Three live contact blades, 0.25 mm thick and 7 mm apart, must be held on a relay's rocking iron armature and insulated from it and from each other for 250 V, with 2.5 mm over surfaces. They lie on a 2.6 mm insulating spacer, 20 mm wide, that covers the armature from 2.7 to 15.5 mm in front of the hinge. Two M2 screws with 4 mm heads, on the centre line at 5.6 and 12 mm, clamp the stack to the iron; the rear one has a washer 5 mm across and 0.3 mm thick. At these screws the middle blade has 3.75 mm holes and the spacer 3.9 mm holes; the outer blades have 2.1 mm holes at the same distances for 2 mm rivets. Ribs on the spacer, 0.8 mm wide and centred 4.55 mm either side, rise 0.65 mm above the blades from 2.7 to 14.3 mm. Yearly need: 200,000.

This is an insulating clamp plate, injection moulded in glass-filled PBT, 20 mm wide and 1.55 mm thick. It covers the blades from 2.2 to 15.5 mm in front of the hinge.

The screws touch the iron and pass through a live blade. Each therefore runs in a sleeve moulded on the underside, 3.7 mm across with a 2.1 mm bore. The sleeves also locate the middle blade. They are 2.7 mm long and stop 0.15 mm short of the armature, so the screws clamp the blades and not the sleeves.

Grooves 1 mm wide and 0.75 mm deep take the spacer's ribs and leave 0.8 mm of plastic above. The path between blade roots then has to climb over the ribs.

A pad raises the centre to 1.95 mm, with a seat 0.3 mm deep for the front screw's head. The rear seat is 0.3 mm deeper for the washer, so both heads sit level. Four 2.1 mm holes take the outer blades' rivets.

CAD program (CadQuery, mm):

```python
"""Blade carrier. Its sleeves locate the middle blade and sheathe the screws down through the spacer."""

import cadquery as cq

DRAFT = 1
CARRIER_W, CARRIER_FRONT, CARRIER_BACK, CARRIER_R = 20, -15.5, -2.2, 2.5
CARRIER_T, PAD_W, PAD_H = 1.55, 6.4, 0.4
HEAD_SEAT, WASHER_SEAT, SEAT_DEPTH = 4.2, 5.1, 0.3  # 6 mm screws go 1.5 into the armature, 0.4 short of its far face
SLEEVE_D = 3.7
SLEEVE_BORE = 2.1
SLEEVE_H = 2.7
RIB_W, RIB_H, RIB_PLAY, NOTCH_L = 0.8, 0.9, 0.1, 1.2
FIXING_YS = (-12, -5.6)
RIVET_HOLE = 2.1
WASHER_T = 0.3
POLE_PITCH = 7
BLADE_T = 0.25
BLADE_W = 5.4
ROOT_W = 7.4
ROOT_GAP = 1.7
OUTER_ROOT_X, NOTCH_END = ROOT_W / 2 + ROOT_GAP, CARRIER_FRONT + NOTCH_L
SCREW_SPOTS = [(0, y) for y in FIXING_YS]
RIVET_SPOTS = [(x, y) for x in (-POLE_PITCH, POLE_PITCH) for y in FIXING_YS]


def carrier_edge():
    return (
        cq.Sketch()
        .push([(0, (CARRIER_FRONT + CARRIER_BACK) / 2)])
        .rect(CARRIER_W, CARRIER_BACK - CARRIER_FRONT)
        .reset()
        .vertices("<Y")
        .fillet(1)
        .reset()
        .vertices(">Y")
        .fillet(CARRIER_R)
        .reset()
    )


def bars(left, right, front, back, height):
    """A block and its mirror image."""
    return (
        cq.Workplane("XY", origin=(0, (front + back) / 2, 0))
        .rarray(left + right, 1, 2, 1)
        .rect(right - left, back - front)
        .extrude(height)
    )


def ribs(width, height, back):
    """Barriers between the blades' roots, inside the clamp."""
    middle = OUTER_ROOT_X - ROOT_GAP / 2
    return bars(middle - width / 2, middle + width / 2, NOTCH_END, back, height)


def notches(height):
    """Where the blades leave the clamp, the plastic between them is cut back to where they lie 2.7 apart."""
    return bars(BLADE_W / 2, OUTER_ROOT_X, CARRIER_FRONT, NOTCH_END, height)


def carrier_grooves():
    depth = RIB_H - BLADE_T + RIB_PLAY
    return ribs(RIB_W + 2 * RIB_PLAY, depth, CARRIER_BACK).union(notches(depth))


top = CARRIER_T + PAD_H
pad = (
    cq.Workplane("XY", origin=(0, sum(FIXING_YS) / 2, 0))
    .slot2D(FIXING_YS[1] - FIXING_YS[0] + PAD_W, PAD_W, 90)
    .extrude(top)
)
sleeves = cq.Workplane("XY").pushPoints(SCREW_SPOTS).circle(SLEEVE_D / 2).extrude(-SLEEVE_H)

carrier = (
    cq.Workplane("XY")
    .placeSketch(carrier_edge())
    .extrude(CARRIER_T, taper=DRAFT)
    .faces(">Z")
    .edges()
    .fillet(0.4)
    .union(pad)
    .cut(carrier_grooves())
    .union(sleeves)
)
for spot, d, depth in zip(SCREW_SPOTS, (HEAD_SEAT, WASHER_SEAT), (SEAT_DEPTH, SEAT_DEPTH + WASHER_T)):
    carrier = (
        carrier.faces(">Z")
        .workplane(origin=(0, 0, top))
        .pushPoints([spot])
        .cboreHole(SLEEVE_BORE, d, depth)
    )

result = (
    carrier.faces(">Z")
    .workplane(origin=(0, 0, top))
    .pushPoints(RIVET_SPOTS)
    .hole(RIVET_HOLE)
)
```
